A 10-inch propeller for a heavy-lift quadcopter, turning clockwise seen from above. Two fly on each aircraft: 600 a year, plus spares.

It sits on a flat seat 17 mm across, with 24 radial grooves, 0.35 mm deep, between radii of 4.1 and 8.3 mm, whose edges bite into the hub. A 5 mm stud rises 17.5 mm from the seat, and a lock nut 5 mm high must grip it fully above the hub. The next rotor's axis is 264 mm away, with a propeller of the same diameter.

In a hover it lifts 13 N at 7,900 rpm. At full throttle it lifts 32 N at 12,400 rpm, and the motor then gives no more than 0.58 N m. It meets dust, grass and temperatures from -10 to 40 °C. Crews change it in the field, and each one must match the last in balance.

Lift of 32 N from a fixed diameter at moderate speed asks for blade area and pitch. I use three blades, 24.5 mm wide in plan at a radius of 42 mm. From half radius outward they follow an even helix of about 8 inches, so each part of the outer blade meets the air alike.

Twisted blades that must repeat in shape and balance are a moulding job. Nylon with 30 % glass is stiff and still survives grass. Measured square to their faces, the blades thin from 2.4 mm at their widest to 1.1 mm at the tip. Their edges keep at least 0.7 mm, which the melt can fill. The tips are rounded.

The hub is 17 mm across, to cover the grooved seat, and 10 mm high, which leaves 2.5 mm of stud above the nut. The bore is 5.1 mm. Three pockets, 7 mm deep, even out the hub's thick sections. They lie between the blades, so solid material runs from each root to the bore. One degree of draft on the hub frees it from the mould.

The aircraft's other two motors turn the other way, and take this propeller's mirror image on the same stud. Without a mark, nothing tells the two apart, and one on the wrong motor pushes down and flips the aircraft at take-off. So the upper face of each blade bears the letters CW near the root, 4 mm high seen from above and raised 0.2 mm. All three blades bear them alike, for balance. Mirrored letters would mislead, so I ask the mirror image's designer for a readable CCW in their place, as high and as far raised.

CAD program (FreeCAD, mm):

```python
"""Clockwise propeller."""

import math

import FreeCAD as App
import Part
from FreeCAD import Vector

HUB_D, HUB_H, HUB_BORE, HUB_WALL, HUB_POCKET, BLADE_LIFT = 17, 10, 5.1, 2, 7, 0.8
EDGE_T = 0.8  # the blade's edges keep a land that the melt can fill
BLADE = [(6, -4.9, 4.9, 4, 5.8), (9, -5.6, 5.4, 4.8, 4.7), (12, -6.4, 6, 5.6, 3.9), (20, -9.2, 8.5, 8.6, 3.4), (30, -11.4, 10.9, 11.8, 3), (42, -12.4, 12.1, 13, 2.7),
         (60, -11.5, 11.3, 11.8, 2.4), (80, -9.4, 9.4, 7.6, 2), (100, -6.5, 7.3, 4.5, 1.6), (114, -4.3, 6.3, 3, 1.3), (127, -2.6, 5.6, 2.1, 1.1)]
TIP_R, WIDEST_R, HUB_ROUND = 4.5, 42, 0.8
MARK_R, MARK_LIFT = 25, 0.23  # lifted straight up, which leaves 0.2 square to the sloping blade
# The letters C and W, about the middle of the mark; x runs out along the blade
MARK = [[(-1.5, -2), (-1.5, -1.2), (-3.7, -1.2, 0.7), (-3.7, 1.2, 0.7), (-1.5, 1.2), (-1.5, 2), (-4.5, 2, 1.5), (-4.5, -2, 1.5)],
        [(-0.7, 2), (0.3, -2), (1.2, -2), (1.9, 0.4), (2.6, -2), (3.5, -2), (4.5, 2), (3.6, 2), (3, -0.3), (2.35, 2), (1.45, 2), (0.8, -0.3), (0.2, 2)]]
O, X, Z = Vector(0, 0, 0), Vector(1, 0, 0), Vector(0, 0, 1)


def tan(degrees):
    return math.tan(math.radians(degrees))


def outline(corners):
    """A flat face through corners (x, y) or (x, y, radius)."""
    points, edges, ends = [Vector(c[0], c[1], 0) for c in corners], [], []
    for k, (p, c) in enumerate(zip(points, corners)):
        a, b = (points[k - 1] - p).normalize(), (points[(k + 1) % len(points)] - p).normalize()
        r, half = c[2] if len(c) > 2 else 0, a.getAngle(b) / 2
        if r:
            ends.append((p + a * (r / math.tan(half)), p + (a + b).normalize() * (r / math.sin(half) - r), p + b * (r / math.tan(half))))
        else:
            ends.append((p,))
    for last, this in zip(ends[-1:] + ends, ends):
        if (this[0] - last[-1]).Length > 1e-6:
            edges.append(Part.LineSegment(last[-1], this[0]).toShape())
        if len(this) > 1:
            edges.append(Part.Arc(*this).toShape())
    return Part.Face(Part.Wire(edges))


def turned(corners):
    """A half section in radius and height."""
    return outline(corners).rotated(O, X, 90)


def around(shape, start=0):
    """Three copies about the shaft."""
    return [shape.rotated(O, Z, start + 120 * k) for k in range(3)]


def blade_edges(station):
    """Middles of the leading and the trailing edge, in y and z."""
    r, lead, trail, rise, thick = station
    z = HUB_H / 2 + BLADE_LIFT * min(r / WIDEST_R, (BLADE[-1][0] - r) / (BLADE[-1][0] - WIDEST_R)) - (thick - EDGE_T) / 6
    return (lead, z + rise / 2), (trail, z - rise / 2)


def blade_section(station):
    (y0, z0), (y1, z1) = blade_edges(station)
    foil = [(0, 0), (0.08, 0.5), (0.3, 1), (0.65, 0.7), (1, 0)]  # share of the chord, share of the thickness
    skins = [[Vector(station[0], y0 + (y1 - y0) * t, z0 + (z1 - z0) * t + way * (EDGE_T / 2 + share * f * (station[4] - EDGE_T))) for t, f in foil] for way, share in ((1, 0.85), (-1, 0.15))]
    ends = [Part.LineSegment(skins[0][k], skins[1][k]).toShape() for k in (0, -1)]
    curves = []
    for skin in skins:
        curve = Part.BSplineCurve()
        curve.interpolate(Points=skin, Parameters=[0, 0.15, 0.38, 0.68, 1])
        curves.append(curve.toShape())
    return Part.Wire([curves[0], ends[1], curves[1], ends[0]])


def hub_pockets():
    """Between the blades, so that a solid web runs from each root to the bore."""
    r, draft = HUB_D / 2 - HUB_WALL - 1, HUB_POCKET * tan(1)
    section = turned([(r - 1, 0), (r + 1, 0), (r + 1 - draft, HUB_POCKET), (r - 1 + draft, HUB_POCKET)])
    slot = section.rotated(O, Z, -20).revolve(O, Z, 40)
    middle = Vector(r, 0, 0)
    end = Part.makeCone(1, 1 - draft, HUB_POCKET, middle, Z, 180)
    ends = [end.rotated(O, Z, 20), end.rotated(middle, Z, 180).rotated(O, Z, -20)]
    pocket = slot.multiFuse(ends).removeSplitter()
    return around(pocket, 60)


def propeller(bore=HUB_BORE):
    tip, lead = BLADE[-1][:2]
    blade = Part.makeLoft([blade_section(s) for s in BLADE], True, False, False, 8)
    rounded = outline([(tip - 2 * TIP_R, lead - 5), (tip - 2 * TIP_R, lead - 1.8), (tip - 0.6, lead + 0.3, TIP_R), (tip - 0.3, lead + 12), (tip + 5, lead + 12), (tip + 5, lead - 5)])  # the rounded tip
    blade = blade.cut(rounded.translated(Vector(0, 0, -HUB_H)).extrude(Vector(0, 0, 3 * HUB_H)))

    draft = HUB_H / 2 * tan(1)
    section = turned([(0, 0), (HUB_D / 2 - draft, 0), (HUB_D / 2, HUB_H / 2), (HUB_D / 2 - draft, HUB_H, HUB_ROUND), (0, HUB_H)])
    hub = section.rotated(O, Z, -18).revolve(O, Z, 360)  # the seam lies under the crest of a blade's root
    prop = hub.multiFuse(around(blade)).removeSplitter()
    for pocket in hub_pockets():
        prop = prop.cut(pocket)
    if bore:
        prop = prop.cut(Part.makeCylinder(bore / 2, HUB_H))  # for an M5 shaft
    return prop


def make_clockwise_propeller():
    """The letters are added last, so that the bare propeller can be mirrored without them."""
    bare = propeller()
    lifted = bare.translated(Vector(0, 0, MARK_LIFT))
    letters = []
    for corners in MARK:
        letter = outline(corners).translated(Vector(MARK_R, 0, 0)).extrude(Vector(0, 0, HUB_H))
        letters += [column.common(lifted) for column in around(letter)]  # the letters follow the blade's upper face
    return bare.multiFuse(letters).removeSplitter()


result = make_clockwise_propeller()
Part.show(result)
```
